The lower contacts of a three-pole, 250 A fuse switch get warm and stay live when its lid is open, so they need a guard that stops a fingertip but lets air rise; no arc is drawn here. Taking distances from the fuses' middle toward the lower terminals, and heights from the mounting plate, the contacts are 57 mm apart, 40 to 58 mm out and 60 mm high, and the links' flat ends, 37.5 mm out, and their 6 mm blades, up to 67.5 mm out, swing away about an axis 103 mm out and 52 mm up. The guard stands on a floor 9 mm up and 2.5 mm thick, with slots 54 to 66 mm out, their outer edges 163.6 mm apart, between side walls 175 mm apart, inside which the lid's hinge arms swing 164 mm apart, and round 2 mm partitions, under lid barriers at 74.8 mm; 30,000 a year.

The swing shapes this guard. A link's end stands 65.5 mm from the axis, so at 74.3 mm up, where the roof lies, it sweeps to 103 - √(65.5² - 22.3²) = 41.4 mm out. An upright screen in front of the contacts would be hit, so the 1.5 mm screen leans back by 4.5 mm from 59 mm up.

The blades' ends move outward too, to about 75 mm at the roof, so their slots run to 79.5 mm. The slots are 6.8 mm wide at the bottom, with flared mouths.

Eight slots a pole, 2 x 24 mm, let warm air through the roof. The piece is moulded in PA6-GF30 V0, tough enough for the two slit side arms that hook through the floor with 0.6 mm barbs.

The model, in build123d:

```python
"""Lower shroud. Its screen is bevelled, as the fuses swing out over it. No arc is drawn here, so its roof has cooling slots."""

from math import copysign, radians, tan
from build123d import *

HALF = 91
FRONT = 110.5
WALL, THIN, ROUND, DRAFT, SHUT_OFF = 2.5, 2, 1, 0.5, 3
PLAY = 0.3
SEAM = 0.2
BARB = 0.6
LEAN = tan(radians(DRAFT))
PITCH = 57
POLES, BETWEEN = (-PITCH, 0, PITCH), (-PITCH / 2, PITCH / 2)
BLADE_Z = (40, 60)
LUG_Y = (31, 34)
JAW_Y = (40, 58)
SWING = 2.5  # the upper contacts and their screen stand so much further out, as the longest link swings past them
CHUTE_W = 35.5
CHUTE_Z = 61.3
SHELF_Y = 91
FLOOR = (6.5, 9)
SHROUD_X, SHROUD_Y, SHROUD_TOP, APRON_Z, APRON_NOTCH = 81.7, (37.8, 86), 74.3, 56, 5.5
BLADE_SLOT_W = 6.8
LOWER_SLOT_END = 79.5
FUNNEL = 1.4
SCREEN_T, SCREEN_BEVEL, GRILLE, GRILLE_X, GRILLE_Y = 1.5, 4.5, (2, 24), 14, 62
HOOK_Y, HOOK_L, HOOK_ROOT, HOOK_SLIT = (54, 66), 3, 32, 4.5
CUT = Mode.SUBTRACT
JAW_MID = sum(JAW_Y) / 2


def about(width, middle=0):
    return middle - width / 2, middle + width / 2


def wider(span, by):
    return span[0] - by, span[1] + by


def patch(us, vs, at=(0,), mode=Mode.ADD):
    """A rectangle over two spans, repeated at each offset."""
    with Locations([(u + sum(us) / 2, sum(vs) / 2) for u in at]):
        Rectangle(abs(us[1] - us[0]), abs(vs[1] - vs[0]), mode=mode)


def drafted(outline, depth, mode=Mode.ADD, angle=DRAFT, radius=0):
    """Extrudes a sketch with sides that lean in; a radius rounds all edges but the sketch's own."""
    plane, solids = outline.workplanes[0], []
    for face in outline.sketch.faces():
        solid = Solid.extrude(face, plane.z_dir * depth)
        solid = solid.draft([f for f in solid.faces() if abs(f.normal_at().dot(plane.z_dir)) < 0.5], plane, copysign(angle, depth))
        edges = [e for e in solid.edges() if abs(plane.to_local_coords(e.center()).Z) > 0.1]
        solids.append(solid.fillet(radius, edges) if radius else solid)
    add(solids, mode=mode)


def pad(xs, ys, zs, at=(0,), mode=Mode.ADD, **form):
    """A rectangle at the first Z, extruded with draft to the second."""
    with BuildSketch(Plane.XY.offset(zs[0])) as plan:
        patch(xs, ys, at)
    drafted(plan, zs[1] - zs[0], mode, **form)


def across(corners, xs, mode=Mode.ADD):
    """A polygon in Y and Z, extruded over a span of X."""
    with BuildSketch(Plane.YZ.offset(xs[0])) as side:
        Polygon(*corners, align=None)
    return extrude(side.sketch, xs[1] - xs[0], dir=(1, 0, 0), mode=mode)


def along(corners, ys, mode=Mode.ADD):
    """A polygon in X and Z, extruded over a span of Y."""
    with BuildSketch(Plane.XZ.offset(-ys[0])) as section:
        Polygon(*corners, align=None)
    return extrude(section.sketch, ys[1] - ys[0], dir=(0, 1, 0), mode=mode)


def sharp_edges(piece, zs=(0, FRONT), inside=True):
    """The sharp inside or outside edges that a piece has so far, within a span of Z."""
    sides = {}
    for face in piece.faces():
        for edge in face.edges().filter_by_position(Axis.Z, *zs):
            sides.setdefault(edge, []).append(face.normal_at(edge @ 0.5))
    way = -1 if inside else 1
    return [edge for edge, normals in sides.items() if way * normals[0].cross(normals[-1]).dot(edge % 0.5) > 0.5]


def symmetric(*planes):
    """Keeps what lies on the positive side of each plane, and mirrors it."""
    for plane in planes:
        split(bisect_by=plane)
        mirror(about=plane)


def shroud_body(bevel, wall=0):
    """The shroud's outside or, with a wall, its inside. Its thin screen stands between the jaws and an NH1 link, 75 long at most."""
    screen = SHROUD_Y[0] + (0 if bevel else SWING) + min(wall, SCREEN_T)
    with BuildPart() as body:
        pad(about(2 * (SHROUD_X - wall)), (screen, SHROUD_Y[1] - wall), (FLOOR[0] - SEAM, SHROUD_TOP - wall))
        if bevel:
            across([(screen, BLADE_Z[1] - 1), (screen + bevel, SHROUD_TOP), (screen, SHROUD_TOP)], (-HALF, HALF), CUT)
        elif wall:  # the upper shroud has the arc chutes under its roof
            pad(about(CHUTE_W), SHROUD_Y, (SHROUD_TOP - wall, CHUTE_Z), POLES, CUT)
        fillet(sharp_edges(body, (FLOOR[1], FRONT), inside=False), ROUND)
    return body.part


def blade_slots(end, top):
    """Too narrow for a fingertip; their funnels lead the blades in."""
    floor = BLADE_Z[0] - 2
    width = BLADE_SLOT_W + 2 * (top - floor) * LEAN
    with BuildPart() as slots:
        pad(about(width), (LUG_Y[1], end), (top, floor), POLES)
        pad(about(width + 2 * FUNNEL), wider((LUG_Y[1], end), FUNNEL), (top, top - THIN), POLES, angle=45)
    return slots.part


def shroud_openings():
    """The open side toward the terminals, the notches in its apron, and the slits beside the hooks; all lean for the mould's shut-offs."""
    catch = FLOOR[0] - SEAM
    with BuildPart() as openings:
        pad(about(2 * (SHROUD_X - 2 * THIN)), (JAW_MID, SHELF_Y), (catch, APRON_Z), angle=SHUT_OFF)
        pad(about(APRON_NOTCH), about(THIN + 2 * WALL, SHROUD_Y[1] - THIN), (APRON_Z, SHROUD_TOP - THIN), BETWEEN, angle=SHUT_OFF)
        for ys in ((HOOK_Y[0] - HOOK_SLIT, HOOK_Y[0]), (HOOK_Y[1], HOOK_Y[1] + HOOK_SLIT)):
            pad(about(2 * HOOK_SLIT), ys, (catch, HOOK_ROOT), (-SHROUD_X, SHROUD_X), angle=SHUT_OFF)
    return openings.part


def contact_shroud(bevel):
    catch = FLOOR[0] - SEAM
    with BuildPart() as shroud:
        add(shroud_body(bevel))
        add(shroud_body(bevel, THIN), mode=CUT)
        add(shroud_openings(), mode=CUT)
        # Notches in the screen for the partitions
        pad(about(2 * THIN + 2 * PLAY), (SHROUD_Y[0] - 1, JAW_MID), (catch, SHROUD_TOP - THIN), BETWEEN, CUT)
        # The rim stands on the floor; a slit arm on each side hooks through it
        for ys in ((0, HOOK_Y[0] - 1), (HOOK_Y[1] + 1, SHELF_Y)):
            pad((-HALF, HALF), ys, (catch, FLOOR[1]), mode=CUT)
        along([(SHROUD_X - THIN, catch), (SHROUD_X - THIN + SEAM, catch - HOOK_L), (SHROUD_X - BARB, catch - HOOK_L),
               (SHROUD_X + BARB, catch - 0.5), (SHROUD_X + BARB, catch)], HOOK_Y)
        symmetric(Plane.YZ)
    return shroud.part


with BuildPart() as shroud:
    add(contact_shroud(SCREEN_BEVEL))
    add(blade_slots(LOWER_SLOT_END, SHROUD_TOP), mode=CUT)
    with BuildSketch(Plane.XY.offset(SHROUD_TOP)):
        with Locations([(x + side * GRILLE_X, GRILLE_Y) for x in POLES for side in (-1, 1)]), GridLocations(2 * GRILLE[0], 0, 4, 1):
            Rectangle(*GRILLE)
    extrude(amount=-THIN, mode=CUT)

result = shroud.part
```
